- Holds three robot tools, which slide in and out from the left.
- Datum: x from the middle, y back from the beam's front face, z up from the beam's underside.
- Fixing: a clamp block above, x = ±35, y = 22.5 to 72, underside at z = -16. M4 screws come down at (-7, 31) and (7, 53), reaching 9 mm in. A loose jaw in front of it needs 5 mm to drop.
- Tool, from its axis: body x = -25 to 11, y = ±13.5. Top flange x = -27 to 18, y = ±19, 8 mm thick, with 3.1 mm holes at (14.5, ±12).
- Two 3 mm cross pins, 36 mm long along y, lie 21 mm clear below the flange.
- The robot places tool axes between y = -310 and -55.
- Load: 54 N down on any tool.
- 300 yearly.

Milling from one 6061 block keeps three tool places true to each other without a jig.

The slots lie at y = -58, -152 and -246. Each is 30 mm wide for the 27 mm body, with a 52 mm mouth to lead it in. The flange rests 4 mm on either side. Holes take two 3 mm pins per place, to stand 3.5 mm above the shelf and locate the flange.

The shelf is 17 mm thick for a reason. The tool's cross pins then have 4 mm of lift, enough to clear the 3.5 mm pins, but no more, so the shelf holds the tool down.

The slots leave only 22.5 mm of shelf on the right, so a 7 mm web rises there. With 54 N on the front tool the station bends less than 0.1 mm. The rear block is hollowed from below, and its front top edge is 5 mm lower to let the jaw drop.

The model, in FreeCAD:

```python
"""Park station."""

import math
import FreeCAD as App
import Part
from FreeCAD import Vector

UP = Vector(0, 0, 1)
DOWN = Vector(0, 0, -1)
PRESS = 0.02
LEDGE_FRONT = 22
TOOL_X = (-25, 11)
LOCATORS = ((14.5, -12), (14.5, 12))
CLAMP_FRONT = 12
CLAMP_REAR = 72
CLAMP_H = 16
POST_LANDS = (31, 53)
PARK_W, PARK_FRONT, PARK_SHELF, PARK_SLOTS, PARK_TOOL_X = 70, -301, (-68, -51), (-58, -152, -246), 1
PITCH = {2.5: 0.45, 3: 0.5, 4: 0.7, 5: 0.8, 6: 1.0, 8: 1.25}
POST_SCREW = (4, 25)  # ISO10642 M4x25


def outline(*corners):
    """A closed outline; a third number rounds its corner."""
    points = [Vector(c[0], c[1], 0) for c in corners]
    ends, arcs = [], []
    for i, c in enumerate(corners):
        p = points[i]
        if len(c) < 3:
            ends.append((p, p))
            arcs.append(None)
            continue
        radius = c[2]
        u = (points[i - 1] - p).normalize()
        v = (points[(i + 1) % len(points)] - p).normalize()
        angle = u.getAngle(v) / 2
        reach = radius / math.tan(angle)
        first, last = p + u * reach, p + v * reach
        middle = p + (u + v).normalize() * (radius / math.sin(angle) - radius)
        ends.append((first, last))
        arcs.append(Part.Arc(first, middle, last).toShape())
    edges = []
    for i, arc in enumerate(arcs):
        if arc:
            edges.append(arc)
        edges.append(Part.LineSegment(ends[i][1], ends[(i + 1) % len(ends)][0]).toShape())
    return Part.Face(Part.Wire(edges))


def rectangle(u0, u1, v0, v1, radius):
    return outline(*[(u, v, radius) for u, v in ((u0, v0), (u1, v0), (u1, v1), (u0, v1))])


def prism(face, start, end):
    """Extrudes an x, y outline along Z."""
    return face.translated(Vector(0, 0, start)).extrude(Vector(0, 0, end - start))


def drill(way, spots, d, depth):
    """Holes that open toward way."""
    return [Part.makeCylinder(d / 2, depth, Vector(*spot), way * -1) for spot in spots]


def tap(way, spots, m, depth):
    pitch = PITCH[m]
    return drill(way, spots, m, depth), drill(way, spots, m - pitch, depth + 2 * pitch)


PARK_PINS = [(PARK_TOOL_X + x, slot + y) for slot in PARK_SLOTS for x, y in LOCATORS]

half, (low, shelf), web, step, end = PARK_W / 2, PARK_SHELF, PARK_W / 2 - 7, -CLAMP_H - 5, PARK_TOOL_X + TOOL_X[1] + 0.5
heel = LEDGE_FRONT + 0.5  # the jaw drops off the ledge in front of it
side = [(PARK_FRONT, low), (CLAMP_REAR, low), (CLAMP_REAR, -CLAMP_H), (heel, -CLAMP_H), (heel, step), (3, step), (PARK_FRONT, shelf + 15)]
profile = Part.makePolygon([Vector(-half, y, z) for y, z in side + side[:1]])
station = Part.Face(profile).extrude(Vector(PARK_W, 0, 0))
station = station.cut(prism(rectangle(-PARK_W, web, PARK_FRONT - 20, CLAMP_FRONT, 8.5), shelf, 0))
for y in PARK_SLOTS:
    slot = outline((-half - 1, y - 26), (-16, y - 26, 4.5), (-12, y - 15, 3), (end, y - 15, 4.5), (end, y + 15, 4.5), (-12, y + 15, 3), (-16, y + 26, 4.5), (-half - 1, y + 26))
    station = station.cut(prism(slot, low, shelf))
station = station.cut(drill(UP, [(4, y - 40, shelf) for y in PARK_SLOTS], 16, 8))  # teach points
station = station.cut(drill(DOWN, [(x, y, low) for x, y in PARK_PINS], 3 - PRESS, shelf - low))
station = station.cut(prism(rectangle(6 - half, half - 6, CLAMP_FRONT + 6, CLAMP_REAR - 6, 9), low, -CLAMP_H - 16))

m, length = POST_SCREW
mouths = [(x, y, -CLAMP_H) for x, y in zip((-7, 7), POST_LANDS)]
for holes in tap(UP, mouths, m, math.ceil(length - CLAMP_H + 1.5 * PITCH[m])):
    station = station.cut(holes)

result = station.removeSplitter()
Part.show(result)
```
